A conveyor belt is steered by a yoke that swings 2 degrees each way about an upright pin. Design that pin.

Take the top of the bracket plate as zero, heights upward. The plate is 6 thick with a 16.5 mm hole. The yoke turns on two flanged plain bushes of 20 mm bore. The lower flange, 30 mm across, has its underside at 3; the upper flange ends at 46.5, and a 2 mm support washer lies on it. The belt passes overhead at 74.

An air cylinder pushes the yoke along the conveyor with up to 1,180 N at height 42. The belt lifts the yoke with 610 N and pulls it, also lengthwise, with 90 N at height 116. So the yoke must be held down, yet come off for new bushes. One per machine, 25 a year.

The pin is a cantilever, and its root decides the size. The cylinder gives 1,180 N × 39 mm = 46 N·m there and the belt 10 more. On a journal of 19.94 mm that makes 72 MPa, well inside S235.

One turned piece does three jobs. A 16 mm spigot, 6 long, centres it in the plate and ends flush below. A collar 50 across and 3 high spreads the bending moment over the thin plate and carries the lower bush flange. Above it the journal runs through both bushes with 0.06 mm of play.

Because the belt lifts the yoke, the top needs a real stop. A groove for a standard 20 mm circlip starts at 49, which leaves 0.5 mm of end play above the washer. The ring comes off with pliers. The pin ends at 52.5, well below the belt.

It is turned from bar and parted off, welded to the bracket, then zinc plated with it.

CAD program (CadQuery, mm):

```python
"""Tracking pivot."""

import cadquery as cq

YOKE_T = 6
YOKE_Z = 684
BRACKET_Z = 639
BUSH_FLANGE = 1.5
SHIM_T = 2
PIVOT_PLAY = 0.5
YOKE_HUB = (23, 40, 34.5)
PIVOT_H, CIRCLIP_Z = YOKE_Z - BRACKET_Z - YOKE_T, YOKE_T + BUSH_FLANGE + SHIM_T + PIVOT_PLAY


def turned(profile):
    """A profile of (radius, z), revolved about z."""
    return cq.Workplane("XZ").polyline(profile).close().revolve(360, (0, 0), (0, 1))


def tracking_pivot_profile():
    collar, top = PIVOT_H - YOKE_HUB[2] - BUSH_FLANGE, PIVOT_H + CIRCLIP_Z
    return [(0, -YOKE_T), (8, -YOKE_T), (8, 0), (25, 0), (25, collar), (9.97, collar), (9.97, top), (9.5, top), (9.5, top + 1.3), (9.97, top + 1.3), (9.97, top + 3), (9.5, top + 3.5), (0, top + 3.5)]


result = turned(tracking_pivot_profile())
```
